- Job: add grip to a fuse clip. Two thin curved jaws hold a 76.2 mm ferrule from both sides, and this part pushes them inwards from behind.
- Datum: centre of the clip's flat seat on the bronze plate below.
- The ferrule's axis lies 66.5 mm above the seat. The jaws are 1.3 mm thick and 38.1 mm long along the ferrule.
- The jaws' feet lie on top of this part, under the same four M6 screws, on 33 × 19 mm.
- The jaws' tails hang 56.7 mm out on each side; stay inside them.
- Each jaw opens about 3.7 mm at its throat when the ferrule passes.
- It also carries 80 A from the plate to the jaws' feet.
- Outdoors, greased. 1,000 a year.

Both jaws need the same push, so one U serves them: a flat floor under their feet and a leg behind each. Equal legs also keep the ferrule central.

It is spring-temper phosphor bronze, which conducts, springs and stands the weather. The blank is laser-cut from 1.5 mm strip and formed, with 4 mm inside radii so that the hard strip doesn't crack. The legs are bent a little narrower than they sit, so they press as soon as the jaws are in.

The legs lean out by 5° and touch the jaws just below the ferrule's axis, where the push goes almost straight across. The width is 38.1 mm, the same as the jaws, so the whole seat is backed.

The floor has four 6.6 mm holes for the M6 screws. Most of the current just crosses its 1.5 mm thickness on the way to the jaws. Fully spread, I estimate 330 MPa, well below the 550 at which this temper yields.

The part in build123d (millimetres):

```python
"""Backing spring.

The centre of the clip's seat, the brief's datum, is at (0, 0, 26) here: Z = DECK_TOP.
Drawn as it sits with the ferrule in; each leg is formed 3.5 degrees further in.
"""

from math import radians, tan
from build123d import *

FERRULE_D = 76.2
M6, M8, M12 = 6, 8, 12
CLEAR = {M6: 6.6, M8: 9, M12: 14}
DECK_TOP = 26
SCREW_PITCH = (33, 19)
SCREW_HOLES = [(x * SCREW_PITCH[0] / 2, y * SCREW_PITCH[1] / 2) for x in (-1, 1) for y in (-1, 1)]
BARREL_H = 92.5
JAW_W = 38.1
JAW_T = 1.3
SEAT_R = FERRULE_D / 2 + 0.03
BACK_T, BACK_R, BACK_SPLAY, BACK_TIP = 1.5, 4, 5, 3
JAW_H = DECK_TOP + BACK_T


def band(path, thickness):
    """The section of a strip of even thickness about its middle line."""
    with BuildSketch() as section:
        for side in (Side.LEFT, Side.RIGHT):
            make_face(path.offset_2d(thickness / 2, side=side).edges())
    return section.sketch


def backing_path():
    """Middle line of the backing spring, whose legs bear behind the seats of the jaws."""
    floor = DECK_TOP + BACK_T / 2
    tip = Vector(0, BARREL_H) + Vector(SEAT_R + JAW_T + BACK_T / 2, BACK_TIP).rotate(Axis.Z, -BACK_SPLAY)
    corner = tip.X - (tip.Y - floor) * tan(radians(BACK_SPLAY))
    with BuildLine() as path:
        FilletPolyline((-tip.X, tip.Y), (-corner, floor), (corner, floor), tip, radius=BACK_R + BACK_T / 2)
    return path.wire()


with BuildPart() as spring:
    with BuildSketch(Plane.XZ):
        add(band(backing_path(), BACK_T))
    extrude(amount=JAW_W / 2, both=True)
    with Locations((0, 0, JAW_H)), Locations(SCREW_HOLES):
        Hole(CLEAR[M6] / 2, BACK_T)

result = spring.part
```
